A wafer stage is raised by a screw lift that stands on the roof of a vacuum chamber. This is the lift's foot. Heights count from the roof; x runs from the screw's axis toward the stage.

- Roof: 20 mm steel, four M8 threads 12.5 mm deep, spaced 54 mm in x and 38 mm across.
- Screw: lower bearing 6001 (12 x 28 x 8 mm) between heights 42 and 50. The drive can push with up to 2500 N. The screw's end and the inner race must turn free.
- Two guide rods, 20 mm, at x = ±56, parallel to the screw. Their shoulders stand at height 47, with M12 ends 20 mm long below. Each may press sideways with 370 N.
- The stage hangs 152 mm to one side and tips the lift with up to 85 N·m.
- Switch strip: one M4 screw at height 38, on a face 30 mm in front of the axis.
- A 114 mm flange stands at x = 152.
- 20 a year.

Rods and screw jam if they aren't parallel, so one solid block holds all three, and their seats are bored in one set-up. I mill it from 6061: the loads are low and it cuts fast.

- **Size:** 152 x 60 x 50 mm. That leaves 10 mm of metal outside each rod and 19 mm to the flange.
- **Rods:** a bored seat of 20.02 mm, 3 mm deep, locates each one; the M12 thread below only pulls it down. The side force gives 370/(20 x 3) = 6 MPa in the seat.
- **Bearing:** a press seat of 27.98 mm, 8 mm deep. Its outer race stands on a ledge round a 23 mm recess, in which the inner race and screw end turn free. At 2500 N the ledge sees about 12.5 MPa.
- **Roof screws:** counterbored down to height 30, so M8 x 40 screws reach 10 mm into the steel. The tipping moment pulls on two of them with at most 85/0.054 = 1.6 kN together.
- **Strip:** one blind M4 thread in the front.

The model, in FreeCAD:

```python
"""Lift base."""

import FreeCAD as App
import Part
from FreeCAD import Vector
from math import radians, tan

ROOF_TOP = 1290
ROD_SPAN = 112
TOWER_W = 152
TOWER_D = 60
TOWER_BASE_H = 50
TOWER_TOP_Z = 1572
TOWER_BASE_TOP, TOWER_SCREWS = ROOF_TOP + TOWER_BASE_H, (54, 38)
ROD_SEAT, ROD_SUNK, ROD_THREAD, SCREW_BEARING_SEAT = 20.02, 3, 20, 27.98  # H7 for the rods, P7 for the 6001 bearings
STRIP_SCREWS = (TOWER_BASE_TOP - 12, TOWER_TOP_Z + 10)
CLEAR = {3: 3.4, 4: 4.5, 5: 5.5, 6: 6.6, 8: 9, 10: 11}
COARSE = {3: 0.5, 4: 0.7, 5: 0.8, 6: 1, 8: 1.25, 10: 1.5, 12: 1.75}
TAP_DRILL = {3: 2.5, 4: 3.3, 5: 4.2, 6: 5, 8: 6.8, 10: 8.5, 12: 10.2}
DRILL_POINT = tan(radians(20)) / 2


def corners(w, h, centre=(0, 0)):
    """Four points of a rectangle, or two if one side is nil."""
    return sorted({(centre[0] + i * w / 2, centre[1] + j * h / 2) for i in (-1, 1) for j in (-1, 1)})


def drill(shape, d, z, at=((0, 0),)):
    """Cuts round holes from z[0] to z[1]."""
    for x, y in at:
        shape = shape.cut(Part.makeCylinder(d / 2, z[1] - z[0], Vector(x, y, z[0])))
    return shape


def blind_hole(d, depth, core, end, mouth, inward):
    thread = Part.makeCylinder(d / 2, depth, mouth, inward)
    bore = Part.makeCylinder(core / 2, end, mouth, inward)
    point = Part.makeCone(core / 2, 0, DRILL_POINT * core, mouth + inward * end, inward)
    return thread.multiFuse([bore, point]).removeSplitter()


def tap(shape, d, depth, mouths, inward):
    """Blind threads that go inward from their mouths; the core hole goes two pitches deeper."""
    for mouth in mouths:
        shape = shape.cut(blind_hole(d, depth, TAP_DRILL[d], depth + 2 * COARSE[d], mouth, inward))
    return shape


def lead_in(shape, d, z, at=((0, 0),), size=0.5):
    """Chamfers the mouths of holes in a face that looks up."""
    for x, y in at:
        shape = shape.cut(Part.makeCone(d / 2, d / 2 + size, size, Vector(x, y, z - size)))
    return shape


RODS = corners(ROD_SPAN, 0)

top = TOWER_BASE_H
base = Part.makeBox(TOWER_W, TOWER_D, top, Vector(-TOWER_W / 2, -TOWER_D / 2, 0))
base = base.makeChamfer(3, [e for e in base.Edges if abs(e.BoundBox.ZLength - top) < 0.01])
base = drill(base, ROD_SEAT, (top - ROD_SUNK, top), RODS)
base = tap(base, 12, ROD_SUNK + ROD_THREAD + 3, [Vector(x, y, top) for x, y in RODS], Vector(0, 0, -1))
base = drill(base, SCREW_BEARING_SEAT, (top - 8, top))
base = lead_in(base, SCREW_BEARING_SEAT, top)
base = drill(base, 23, (top - 12, top))
base = drill(base, CLEAR[8], (0, top), corners(*TOWER_SCREWS))
base = drill(base, 14, (30, top), corners(*TOWER_SCREWS))
base = tap(base, 4, 9, [Vector(0, -TOWER_D / 2, STRIP_SCREWS[0] - ROOF_TOP)], Vector(0, 1, 0))

result = base
Part.show(result)
```
